- Housing of a four-stage air actuator that stands on a valve. Heights are from the shoulder that lands on the valve's nut.
- Nut: M16 x 1 inside thread, 14.5 deep.
- Stem: 6.9 mm, with a 4.5 x 1.5 O-ring at -2.0, for a 7.0 bore. Its air hole opens at 2.0.
- Lowest piston: underside at 3.5, 30 x 1.5 O-ring at 5.25, for a 33 mm bore. All move up 0.8.
- Three stacked cups, 34.7 across, the first resting at 8.1. They must vent to the room at 9.6, 17.9 and 26.2.
- Cap: M36 x 1 outside thread, 9 long, shoulder at 52.5.
- 0.7 MPa; the stages together pull housing and cap apart with 2,290 N.
- Neighbouring actuators stand at 45 mm centres. Low mass matters.
- 2,000 a year.

Low mass and a modest load point to aluminium: 6061-T6, turned from bar and anodised, which also gives the O-rings a hard surface to run on.

The outside is 38 mm, leaving 7 mm to the next actuator. The thinnest wall is 0.85 mm, at the relief groove of the cap's thread. Its ring has 99 mm², so 2,290 N makes 23 MPa.

Only the lowest piston runs in this part. Its 33 mm bore ends at a step at 8.1, where the cups rest; above that the bore opens to 34.9 mm. A well, 9 mm across and 2 mm deep in the floor, lets air out of the stem's hole and under the piston.

The mouths of the stem guide and the piston bore are coned wider, so that the O-rings enter without being cut. Three 1.5 mm holes in the back meet the cups' vents.

The part in build123d (millimetres):

```python
"""Cylinder."""

from math import radians, tan
from build123d import *

BREAK = 0.3  # broken edges
PITCH = 1  # of both threads, M16 and M36
RELIEF_W = 2  # thread reliefs
SPIGOT_THREAD = 16
NUT_CHAMFER = 0.6
CYLINDER_D = 38
CYLINDER_Z = 35.5
SEAM_Z = 88
CORNER_R = 1.5
SPIGOT_L, FLOOR_T = 8, 3
WELL_D, WELL_H = 9, 2  # lets air out under the lowest piston
CAP_THREAD, CAP_THREAD_L = 36, 9  # M36 x 1
STAGES = 4
BORE = 33
HUB_D = 7
CROSS_D = 1.5
PISTON_T = 3.5
UNDER, OVER = 0.5, 1.1  # room below and above a piston, valve shut
CUP_FLOOR = 3.2
BREATHER_UP = 1
BREATHER_W = 1
LEAD_IN, LEAD_ANGLE, HUB_LEAD, HUB_ANGLE = 0.9, 20, 0.7, 30  # each bore's mouth is wider than its O-ring
BORE_MOUTH, HUB_MOUTH = BORE + 2 * LEAD_IN * tan(radians(LEAD_ANGLE)), HUB_D + 2 * HUB_LEAD * tan(radians(HUB_ANGLE))
STAGE = UNDER + PISTON_T + OVER + CUP_FLOOR
PISTON_Z = [CYLINDER_Z + FLOOR_T + UNDER + i * STAGE for i in range(STAGES)]
CUP_Z = [z + PISTON_T + OVER for z in PISTON_Z[:-1]]
CUP_VENTS = [z - CYLINDER_Z + BREATHER_UP + BREATHER_W / 2 for z in CUP_Z]
UP = (Align.CENTER, Align.CENTER, Align.MIN)
CUT = Mode.SUBTRACT


def section(*corners):
    """Half section of a turned shape, from (diameter, height) corners."""
    return Face(Wire.make_polygon([(d / 2, 0, z) for d, z in corners]))


def rim(piece, d, z):
    """The circular edge of that diameter at that height."""
    return [e for e in piece.edges().filter_by(GeomType.CIRCLE) if abs(2 * e.radius - d) < 1e-3 and (e.arc_center - Vector(0, 0, z)).length < 1e-3]


def minor(thread):
    """Bore for a fine inside thread."""
    return thread - 1.1 * PITCH


def relief(thread, inside=False):
    """Diameter of a fine thread's relief groove."""
    return thread + 0.3 * PITCH if inside else thread - 1.5 * PITCH


top, step, liner = SEAM_Z - CYLINDER_Z, CUP_Z[0] - CYLINDER_Z, minor(CAP_THREAD)
thread, groove = top - CAP_THREAD_L, relief(CAP_THREAD, True)
with BuildPart() as cylinder:
    revolve(section((0, -SPIGOT_L), (SPIGOT_THREAD, -SPIGOT_L), (SPIGOT_THREAD, -RELIEF_W), (relief(SPIGOT_THREAD), -RELIEF_W), (relief(SPIGOT_THREAD), 0),
                    (CYLINDER_D, 0), (CYLINDER_D, top), (0, top)), Axis.Z)
    fillet(rim(cylinder, CYLINDER_D, 0), CORNER_R)
    chamfer(rim(cylinder, SPIGOT_THREAD, -SPIGOT_L), NUT_CHAMFER)
    chamfer(rim(cylinder, CYLINDER_D, top), BREAK / 2)
    # stem guide, air well, first piston bore, seat for the cups, thread
    revolve(section((0, -SPIGOT_L), (HUB_D, -SPIGOT_L), (HUB_D, FLOOR_T - WELL_H - HUB_LEAD), (HUB_MOUTH, FLOOR_T - WELL_H), (WELL_D, FLOOR_T - WELL_H),
                    (WELL_D, FLOOR_T), (BORE, FLOOR_T), (BORE, step - LEAD_IN), (BORE_MOUTH, step), (liner, step), (liner, thread - RELIEF_W),
                    (groove, thread - RELIEF_W), (groove, thread), (CAP_THREAD, thread), (CAP_THREAD, top), (0, top)), Axis.Z, mode=CUT)
    # a vent for each cup, at the back
    with Locations(*[Plane((0, 0, z), z_dir=(0, 1, 0)) for z in CUP_VENTS]):
        Cylinder(CROSS_D / 2, CYLINDER_D, align=UP, mode=CUT)

result = cylinder.part
```
